A cargo drone has a battery bay with a connector bay at each end. This part is the wall between them. Datum: x = 0 at its battery side, positive toward the connectors; y = 0 on the centre line; z = 0 in the arms' plane.

- Fit between floor (z = -92), top (z = 30) and side walls (y = ±193.5), whose flanges reach in to y = ±175 at floor and top.
- Hold two power sockets, 38 x 26 mm, at y = ±26, z = -66, with M3 screws 18 mm above and below; four M10 sockets at y = ±16 and ±36, z = -32; one M12 gland at y = z = 0.
- At the top, support the battery lid at x = 11, y = ±70, and the deck at x = 31, y = 0 and ±120.
- On the floor, meet cable posts at x = 57, y = ±43, and M6 cargo bolts at x = 10, y = ±130, each pulling down with 0.9 kN.
- Keep rain off the batteries, but let the bay drain.
- 240 a year.

Everything this wall must hold lies either in its plane or just beyond it on the connector side, so one bent sheet can do it all: 1.5 mm 5052, laser-cut, with four flanges turned toward the connectors.

Each flange is as wide as its fixings ask. The top one is 40 mm, which takes the lid's row at 11 mm and the deck's at 31. The foot is 64 mm, to reach the cable posts at 57. The sides need only 20 mm for three rivets each. Four more rivets hold the foot to the floor, beside the two M6 bolts.

Top and foot end at y = ±173, 2 mm short of the side walls' flanges, so all lie flat on the same planes. The open corners between the flanges let the bay breathe and drain. The power sockets' openings have 0.3 mm of room all round.

CAD program (FreeCAD, mm):

```python
"""Bulkhead. Keeps rain out of the battery bay, which breathes and drains through the bend reliefs at the corners.

Here x counts from the middle of the drone: the wall's battery side, x = 0 in the brief, lies at x = 315. y and z are the brief's.
"""

import math

import FreeCAD as App
import Part
from FreeCAD import Vector

HANDS = (1, -1)
CLEAR = {3: 3.4, 4: 4.5, 5: 5.5, 6: 6.6, 8: 9}  # ISO 273 medium
RIVET_HOLE = 4.1
CLINCH_HOLE = 5.4
STANDOFF_HOLE = 7.1
SKIN, WEB, BEND_R, FLANGE = 1.2, 1.5, 2, 20
HALF_W = 195
TOP = 30
FLOOR = -92
BELLY, SETBACK, SEAM = FLOOR - SKIN, BEND_R + WEB, 12
BULKHEAD_X, BULKHEAD_FOOT, BULKHEAD_CAP = 315, 64, 40
DECK_X = 337
LID_X = 335
ARM_WAY, THROTTLE_WAY = (26, -66), (10, -32)
ARM_SOCKET = (38, 26)
ARM_SOCKET_SCREW = 18
THROTTLE_THREAD = 10
LOOM_X = 372
LOOM_CLIP = (16, 1.5, 12, 17, 4.5)
SIGNAL_GLAND = (12, 15, 6.4)
BUSH_FLANGE = 1
HOOK_Y = 110
HOOK_T = 8
HOOK_PLAY = 0.8
RAIL_T = 2.5
RAIL_Y = HOOK_Y + HOOK_T / 2 + BUSH_FLANGE + HOOK_PLAY
RAIL_SEAM = RAIL_Y + 14
X, Y, Z = Vector(1, 0, 0), Vector(0, 1, 0), Vector(0, 0, 1)

FOOT_RIVETS = [Vector(BULKHEAD_X + SEAM, y, BELLY) for y in (-84, -28, 28, 84)]
POST_RIVETS = [Vector(BULKHEAD_X + SEAM, s * HALF_W, z) for s in HANDS for z in (-72, -31, 10)]
RAIL_BOLTS = [Vector(BULKHEAD_X + 10, s * RAIL_SEAM, BELLY - RAIL_T) for s in HANDS]
LOOM_POSTS = [Vector(LOOM_X, s * (ARM_WAY[0] + LOOM_CLIP[3]), FLOOR + WEB) for s in HANDS]
BULKHEAD_NUTS = [Vector(DECK_X + 9, y, TOP) for y in (-120, 0, 120)]
BULKHEAD_STANDOFFS = [Vector(LID_X - 9, y, TOP) for y in (-70, 70)]
ARM_WAYS = [Vector(BULKHEAD_X, s * ARM_WAY[0], ARM_WAY[1]) for s in HANDS]
ARM_SOCKET_SCREWS = [Vector(0, 0, ARM_SOCKET_SCREW), Vector(0, 0, -ARM_SOCKET_SCREW)]
THROTTLE_WAYS = [Vector(BULKHEAD_X + WEB, s * (ARM_WAY[0] + y * THROTTLE_WAY[0]), THROTTLE_WAY[1]) for s in HANDS for y in (-1, 1)]
SIGNAL_WAYS = [Vector(BULKHEAD_X + WEB, 0, 0)]


def pierce(places, way, d, reach=6):
    """A hole through the sheets at each place."""
    return [Part.makeCylinder(d / 2, 2 * reach, place - way * reach, way) for place in places]


def rounded_plate(centre, width, height, r):
    """A plate as thick as the web, with rounded corners; centre lies on its battery side."""
    plate = Part.makeBox(WEB, width, height, centre - Vector(0, width / 2, height / 2))
    return plate.makeFillet(r, [e for e in plate.Edges if e.BoundBox.XLength > WEB / 2])


def flange(middle, out, up, length, width, t=WEB, r=BEND_R):
    """A flange bent up from the middle of a web's edge; out is the way the web was running."""
    side = out.cross(up)
    start = middle - side * (length / 2)

    def at(u, v):
        return start + out * u + up * v

    def bend(radius):
        k = radius * math.sqrt(0.5)
        return Part.Arc(at(0, r + t - radius), at(k, r + t - k), at(radius, r + t)).toShape()

    section = Part.Wire([
        bend(r + t),
        Part.makeLine(at(r + t, r + t), at(r + t, width)),
        Part.makeLine(at(r + t, width), at(r, width)),
        Part.makeLine(at(r, width), at(r, r + t)),
        bend(r),
        Part.makeLine(at(0, t), at(0, 0)),
    ])
    return Part.Face(section).extrude(side * length)


half, middle, high = HALF_W - WEB - SETBACK, (TOP + FLOOR) / 2, TOP - FLOOR - 2 * SETBACK
span = 2 * (HALF_W - FLANGE - 2)

web = rounded_plate(Vector(BULKHEAD_X, 0, middle), 2 * half, high, 2)
flanges = [
    flange(Vector(BULKHEAD_X, 0, TOP - SETBACK), Z, X, span, BULKHEAD_CAP),
    flange(Vector(BULKHEAD_X, 0, FLOOR + SETBACK), -Z, X, span, BULKHEAD_FOOT),
]
for s in HANDS:
    flanges.append(flange(Vector(BULKHEAD_X, s * half, middle), Y * s, X, high - 12, FLANGE))
bulkhead = web.multiFuse(flanges).removeSplitter()

holes = pierce(FOOT_RIVETS, Z, RIVET_HOLE) + pierce(POST_RIVETS, Y, RIVET_HOLE)
holes += pierce(RAIL_BOLTS, Z, CLEAR[6])
holes += pierce(LOOM_POSTS, Z, CLEAR[4])
holes += pierce(BULKHEAD_NUTS, Z, CLINCH_HOLE)
holes += pierce(BULKHEAD_STANDOFFS, Z, STANDOFF_HOLE)
holes += [rounded_plate(way, ARM_SOCKET[0] + 0.6, ARM_SOCKET[1] + 0.6, 6) for way in ARM_WAYS]
holes += pierce([way + screw for way in ARM_WAYS for screw in ARM_SOCKET_SCREWS], X, CLEAR[3])
holes += pierce(THROTTLE_WAYS, X, THROTTLE_THREAD + 0.2)
holes += pierce(SIGNAL_WAYS, X, SIGNAL_GLAND[0] + 0.3)

result = bulkhead.cut(holes).removeSplitter()
Part.show(result)
```
